- Presses a roller on solder wire against a driven wheel. 1,200 a year, for left- and right-handed feeders alike.
- Datum: the pivot's axis; y toward the wheel, z up, x out from the mounting plate.
- Pivot: shoulder screw, 4.98 mm diameter, 6 mm long, over a 0.5 mm shim.
- Roller: 5 × 16 × 5 mm ball bearing at y 8, z 20, its near side at x 5.8, on an M5 screw. Only its inner ring may be touched.
- Wheel: 16 mm diameter, at y 24, z 20.
- Stop: the 7 mm head of an M4 screw at y −12.3, z 30.7, from the plate out to x 4. It ends the lever's swing at 7°, with the nip 2.5 mm open.
- Spring: pulls 5.5 N toward the wheel, nearly 8 N with the nip fully open, from an M4 post at y 0, z 51.
- The least gap must be adjustable against a fixed block whose face is at y 9.6, z 38 to 46.
- A thumb must open the nip from ahead of the plate's edge at y −21. Wire up to 1.5 mm.

The lever's ratio sets the nip: 5.5 N at 51 mm gives 5.5 × 51 / 20 = 14 N at the roller.

Shim and roller leave 5.3 mm for the lever, which gives 0.2 mm of play under the shoulder screw. It is milled from 6061 bar in two set-ups, since it needs steps on both faces, and cross-drilled in a third. Round the roller each face is cut back 0.8 mm, leaving an 8 mm boss that touches the inner ring alone. Both faces are alike, so one lever serves either hand.

An M3 gap screw sits at z 42, beside the fixed block. One turn moves it 0.5 mm and opens the nip 0.5 × 20 / 42 = 0.24 mm, fine enough to set by feel.

At the top a tab, 8 mm deep, reaches to y −38, which is 17 mm beyond the plate's edge. About 12 N of thumb force there opens the nip fully.

CAD program (build123d, mm):

```python
"""Pressure lever, about its pivot; x runs from the middle of its thickness, which lies 3.15 out from the plate.

ROLLER_Y, LEVER_Y, PIVOT_Z, TAIL_Z and GUIDE_Z are measured from the wheel's axis.
"""

from build123d import *

RIGHT = (1, 0, 0)
FORE = (0, -1, 0)
SIDES = (-1, 1)  # the lever's two faces
CUT = Mode.SUBTRACT


def pair(half, middle=0):
    return middle - half, middle + half


WHEEL_D = 16
ROLLER = (5, 16, 5)
ROLLER_Y = -(WHEEL_D + ROLLER[1]) / 2
LEVER_Y = -24
PIVOT_Z = -20
TAIL_Z = 31
LEVER_X = (0.5, 5.8)
LEVER_W = 10
LEVER_RELIEF = (LEVER_X[1] - LEVER_X[0]) / 2 - 0.8
LEVER_TAB = (38, 8)  # reaches ahead of the plate; 12 N of a thumb open the nip
GUIDE_Z = (22, -30)


def block(xs, ys, zs, mode=Mode.ADD):
    with Locations(tuple(sum(span) / 2 for span in (xs, ys, zs))):
        Box(*(abs(b - a) for a, b in (xs, ys, zs)), mode=mode)


def outline(corners):
    """A sketch through corners (u, v), or (u, v, radius) where they are round."""
    with BuildSketch() as sketch:
        area = sum(a[0] * b[1] - a[1] * b[0] for a, b in zip(corners, corners[1:] + corners[:1]))
        Polygon(*[c[:2] for c in corners[::1 if area > 0 else -1]], align=None)
        for u, v, radius in (c for c in corners if len(c) == 3 and c[2]):
            fillet(sketch.vertices().sort_by_distance((u, v, 0))[0], radius)
    return sketch.sketch


def prism(axis, corners, span, mode=Mode.ADD):
    """Extrudes an outline over a span of x, y or z; its corners have the other two coordinates."""
    low, high = sorted(span)
    plane = {"x": Plane.YZ.offset(low), "y": Plane.XZ.offset(-high), "z": Plane.XY.offset(low)}[axis]
    extrude(plane * outline(corners), high - low, dir=plane.z_dir, mode=mode)


def on(way, points):
    return Locations(*[Plane(p, z_dir=way) for p in points])


def bosses(way, points, d, height):
    with on(way, points):
        Cylinder(d / 2, height, align=(Align.CENTER, Align.CENTER, Align.MIN))


def holes(way, points, d, depth):
    """Holes into the face that looks this way."""
    with on(way, points):
        Cylinder(d / 2, depth, align=(Align.CENTER, Align.CENTER, Align.MAX), mode=CUT)


roller_y, roller_z, tail, half, thick = ROLLER_Y - LEVER_Y, -PIVOT_Z, TAIL_Z - PIVOT_Z, LEVER_W / 2, LEVER_X[1] - LEVER_X[0]
with BuildPart() as lever:
    prism("x", [(-half, -6, 4), (half + 1, -6, 4), (half + 1, 8, 3), (roller_y + 6, roller_z - 4, 4), (roller_y + 6, roller_z + 4, 4),
                (half, roller_z + 13, 3), (half, tail + half, 4), (-LEVER_TAB[0], tail + half, 2), (-LEVER_TAB[0], tail + half - LEVER_TAB[1], 4),
                (-half, tail + half - LEVER_TAB[1], 3)], pair(thick / 2))
    for side in SIDES:  # a boss that bears on the roller's inner ring only, for either hand
        block((side * LEVER_RELIEF, side * thick), pair(2 * LEVER_W), pair(11, roller_z), CUT)
        bosses((side, 0, 0), [(0, roller_y, roller_z)], 8, thick / 2)
    holes(RIGHT, [(thick / 2, 0, 0)], 5.03, thick)
    holes(RIGHT, [(thick / 2, roller_y, roller_z)], 5, thick)
    holes(RIGHT, [(thick / 2, 0, tail)], 4, thick)
    holes(FORE, [(0, -half, GUIDE_Z[0] - PIVOT_Z)], 3, LEVER_W)  # the gap screw bears on the fixed block; a turn opens the nip 0.24

result = lever.part
```
